A vibrating drive has packs of three flat leaf springs, each leaf 2 mm thick and 36 mm wide. At both ends the leaves are clamped over a length of 22 mm by two M8 bolts, 18 mm apart across the width and central in that length. Between the clamps 80 mm is free.

In use one end moves sideways by 0.6 mm each way, about 51 times a second, for years. Neighbouring leaves must not touch in the free length. Design what goes between them at the clamps. It must carry full bolt load without creeping and must not reach into the free length. The whole pack, three leaves and two gaps, may be at most 9 mm thick.

Each feeder has four packs, so it needs 16 pieces, or 960 a year. Indoor air, some oil mist.

Bent leaves that touch slide on each other. The slope in mid-length is 1.5 × 0.6 / 80 = 0.011, so 2 mm leaves lying face to face would rub by about 0.02 mm every swing and fret. They bend alike, so a small gap stays open: 1 mm is enough and makes the pack 8 mm thick.

The piece is a flat steel plate of 36 × 22 mm, the same as the clamped area, so its edge ends where the free length starts. Plastic or rubber would creep under the bolts and lose the clamping. Two 9 mm holes, 18 mm apart, clear the M8 bolts.

Mild steel S235 is cut by laser, which needs no die for 960 pieces a year. Tumbling removes the burrs that would mark the springs, corners have a 1.5 mm radius, and zinc keeps rust off.

The model, in build123d:

```python
"""Leaf spacer."""

from build123d import *

CLEAR = {3: 3.4, 4: 4.5, 5: 5.5, 6: 6.6, 8: 9, 10: 11, 12: 13.5}  # ISO 273, medium
LEAF_W = 36
LEAF_GRIP = 22
SPACER_T = 1
BOLT_XS = (-9, 9)
length = LEAF_GRIP
thickness = SPACER_T
holes = (0,)

with BuildPart() as strip:
    with BuildSketch():
        RectangleRounded(LEAF_W, length, 1.5)
        with Locations(*[(x, y) for x in BOLT_XS for y in holes]):
            Circle(CLEAR[8] / 2, mode=Mode.SUBTRACT)
    extrude(amount=thickness)

result = strip.part
```
